A floor robot of 500 g is lifted by a raised grip in the middle of its top; this ring fills the space between grip and outer shell, leaves room for fingertips, and passes the lifting load on. With heights from the floor and radii from the centre line, the shell has a flat top at 63.5 mm, 71.3 mm in radius, with a mouth 61.8 mm in radius, a gate stub under 0.5 mm high at radius 64.4 mm, and four cups at radius 67.2 mm (40, 140, 215 and 325 degrees), 6.0 mm across at their floors at 57 mm. The grip's wall leans in 15 degrees going up to an outline at 68 mm with a 66.4 mm wide waist and two wings, toward +y and -y, of 53.5 mm radius, and its four ears at (±45.5, ±32) mm have top faces at 54 mm; 2.6 x 8 mm screws come up through 2 mm of material at cups and ears, and 100,000 rings are needed a year.

The load is only 4.9 N, so fit, looks and finger room settle this part. I injection-mould it in ABS with a 2 mm wall.

The face is a dish of 62 mm radius. Beside the grip's waist it lies about 56 mm above the floor, so fingertips reach some 12 mm below the grip's crest. The opening leans with the grip and leaves a 0.3 mm gap. That slope also lets the two mould halves close on each other without a slide.

Underneath, a spigot of 61.55 mm radius enters the shell's mouth with 0.25 mm to spare all round. The ring rests on its outer edge and on its bosses. Between edge and spigot, the underside is relieved by 0.5 mm, so the gate stub can't lift it.

Four 5.6 mm bosses drop into the shell's cups and centre the ring, as they have only 0.2 mm to spare all round, less than the spigot. Four more meet the grip's ears. All have drafted pilot holes for the screws from below.

The model, in FreeCAD:

```python
"""Top ring."""

import math
import FreeCAD as App
import Part
from FreeCAD import Vector

WALL = 2.0
RIB = 1.2
DRAFT = 1.0
LEAD_IN = 0.3
PILOT = 2.1
PILOT_DEPTH = 7.2
PILOT_DRAFT = 0.6
BOSS = 5.6
FACET_RINGS = [(71.3, 63.5), (78.5, 60.0), (85.0, 55.0), (90.7, 48.0), (95.7, 40.0), (99.2, 31.5), (101.3, 23.0)]
DOME_TOP = FACET_RINGS[0][1]
DOME_MOUTH_R = 61.8
SCREW_ANGLES = (40, 140, 215, 325)  # uneven, so that the shells go together one way only
RING_SCREW_R = 67.2
RING_BOSS_Z = 57.0
RING_R, RING_EDGE_Z, DISH_R, DISH_EDGE_Z, DISH_DEPTH = 71.0, 64.8, 62.0, 66.0, 15.0
HEIGHT = 68.0
WAIST_R, WING_R, WING_ROOT, WING_ANGLE, NECK_R, CORNER_R = 33.2, 53.5, (26.0, 18.0), 66.0, 12.0, 3.5
GRIP_LEAN, GRIP_GAP, BLEND = 15.0, 0.3, 0.6
RIM_RELIEF, GATE_PAD = 0.5, (40.0, 0.0)
GRIP_FOOT_Z = 52.0
GRIP_EAR = (45.5, 32.0)


def polar(r, degrees):
    return r * math.cos(math.radians(degrees)), r * math.sin(math.radians(degrees))


def lean(height, degrees=DRAFT):
    """How far a drafted wall moves over that height."""
    return abs(height) * math.tan(math.radians(degrees))


def midway(centre, a, b):
    """The middle of the short arc from a to b about the centre."""
    return centre + (a + b - centre * 2).normalize() * (a - centre).Length


def pegs(places, d, tip, root, draft=DRAFT):
    """Upright bosses or holes, d across at the height tip and widening toward the height root."""
    ends = (d / 2, d / 2 + lean(root - tip, draft))
    r1, r2 = ends if tip < root else ends[::-1]
    return [Part.makeCone(r1, r2, abs(root - tip), Vector(x, y, min(tip, root))) for x, y in places]


def pilots(places, mouth, way):
    """Holes for the tapping screws, of the pilot's size at half their depth; they run up (1) or down (-1) from the mouth."""
    taper = lean(PILOT_DEPTH, PILOT_DRAFT)
    return (pegs(places, PILOT - taper, mouth + way * PILOT_DEPTH, mouth, PILOT_DRAFT)
            + pegs(places, PILOT, mouth + way * LEAD_IN, mouth, 45))


RING_SCREWS = [polar(RING_SCREW_R, a) for a in SCREW_ANGLES]
GRIP_EARS = [(i * GRIP_EAR[0], j * GRIP_EAR[1]) for j in (1, -1) for i in (1, -1)]

bowl = (DISH_R ** 2 + DISH_DEPTH ** 2) / (2 * DISH_DEPTH)
bowl_centre = Vector(0, 0, DISH_EDGE_Z - DISH_DEPTH + bowl)


def dish_arc(sink, reach):
    """The dish's face, or one that much under it, from the axis out to reach."""
    radius = bowl + sink
    start = bowl_centre - Vector(0, 0, radius)
    end = bowl_centre + Vector(reach, 0, -math.sqrt(radius ** 2 - reach ** 2))
    return Part.Arc(start, midway(bowl_centre, start, end), end).toShape(), start, end


def grip_foot(grow=0.0, z=GRIP_FOOT_Z):
    """The round with its two wings, where the leaning wall has come down to z."""
    g = lean(HEIGHT - z, GRIP_LEAN) + grow
    along = Vector(*polar(1, WING_ANGLE), 0)
    out = Vector(along.y, -along.x, 0)
    side = Vector(*WING_ROOT, 0).dot(out)  # from the axis to the wing's straight side

    def fillet_centre(r, s):
        return out * s + along * math.sqrt(r ** 2 - s ** 2)

    neck = fillet_centre(WAIST_R + NECK_R, side + NECK_R)
    corner = fillet_centre(WING_R - CORNER_R, side - CORNER_R)
    p1 = neck * ((WAIST_R + g) / neck.Length)
    p2 = neck - out * (NECK_R - g)
    p3 = corner + out * (CORNER_R + g)
    p4 = corner * ((WING_R + g) / corner.Length)
    quarter = [p1, midway(neck, p1, p2), p2, p3, midway(corner, p3, p4), p4]

    edges = []
    for i, j in ((1, 1), (-1, 1), (-1, -1), (1, -1)):
        a, b, c, d, e, f = [Vector(i * p.x, j * p.y, z) for p in quarter[::i * j]]
        edges += [Part.Arc(a, b, c), Part.LineSegment(c, d), Part.Arc(d, e, f)]
        if i == j:  # over the wing's end
            edges.append(Part.Arc(f, Vector(0, j * (WING_R + g), z), Vector(-f.x, f.y, z)))
        else:  # round the waist
            edges.append(Part.Arc(f, Vector(i * (WAIST_R + g), 0, z), Vector(f.x, -f.y, z)))
    return Part.Wire([e.toShape() for e in edges])


# Bosses for the grip, and a pad for the gate; they end inside the dish's wall
bosses = pegs(GRIP_EARS, BOSS, GRIP_FOOT_Z + WALL, DISH_EDGE_Z)
bosses += pegs([GATE_PAD], 4.0, GRIP_FOOT_Z + WALL, DISH_EDGE_Z)
ball = Part.makeSphere(bowl + WALL / 2, bowl_centre)
bosses = [b.cut(ball) for b in bosses]

# Dish and bevelled rim; under it a relief over the dome's gate and a spigot for its mouth
spigot, foot, relief = DOME_MOUTH_R - 0.25, DOME_TOP - 2.5, DOME_TOP + RIM_RELIEF
edge = Vector(DISH_R, 0, DISH_EDGE_Z)
bevel = (Vector(RING_R, 0, RING_EDGE_Z) - edge).normalize()
inward = Vector(bevel.z, 0, -bevel.x)

# Blend between dish and bevel
r = 3 * BLEND
w = edge + inward * r - bowl_centre
t = -w.dot(bevel) + math.sqrt(w.dot(bevel) ** 2 - w.dot(w) + (bowl + r) ** 2)
crest = bowl_centre + w + bevel * t
crest_end = crest - inward * r
dish_reach = crest.x * bowl / (bowl + r)
dish, dish_start, dish_end = dish_arc(0, dish_reach)

# Blend between bevel and rim
t = (RING_R - BLEND - edge.x - inward.x * BLEND) / bevel.x
rim = edge + inward * BLEND + bevel * t
rim_start, rim_end = rim - inward * BLEND, Vector(RING_R, 0, rim.z)

under, under_start, under_end = dish_arc(WALL, spigot - RIB)
outside = Part.makePolygon([
    rim_end,
    Vector(RING_R, 0, DOME_TOP),
    Vector(RING_R - 2, 0, DOME_TOP),
    Vector(RING_R - 4, 0, relief),
    Vector(spigot, 0, relief),
    Vector(spigot, 0, foot + LEAD_IN),
    Vector(spigot - LEAD_IN, 0, foot),
    Vector(spigot - RIB + 0.05, 0, foot),
    under_end,
])
section = Part.Wire([
    dish,
    Part.Arc(dish_end, midway(crest, dish_end, crest_end), crest_end).toShape(),
    Part.LineSegment(crest_end, rim_start).toShape(),
    Part.Arc(rim_start, midway(rim, rim_start, rim_end), rim_end).toShape(),
    *outside.Edges,
    under,
    Part.LineSegment(under_start, dish_start).toShape(),
])
ring = Part.Face(section).revolve(Vector(0, 0, 0), Vector(0, 0, 1), 360)
grip = Part.makeLoft([grip_foot(GRIP_GAP, GRIP_FOOT_Z - 4), grip_foot(GRIP_GAP, HEIGHT)], True, True)
ring = ring.cut(grip)

# Bosses for the dome
ring = ring.fuse(pegs(RING_SCREWS, BOSS, RING_BOSS_Z, relief)).removeSplitter()
ring = ring.cut(pilots(RING_SCREWS, RING_BOSS_Z, 1))
ring = ring.fuse(bosses).removeSplitter()
ring = ring.cut(pilots(GRIP_EARS, GRIP_FOOT_Z + WALL, 1))

result = ring.removeSplitter()
Part.show(result)
```
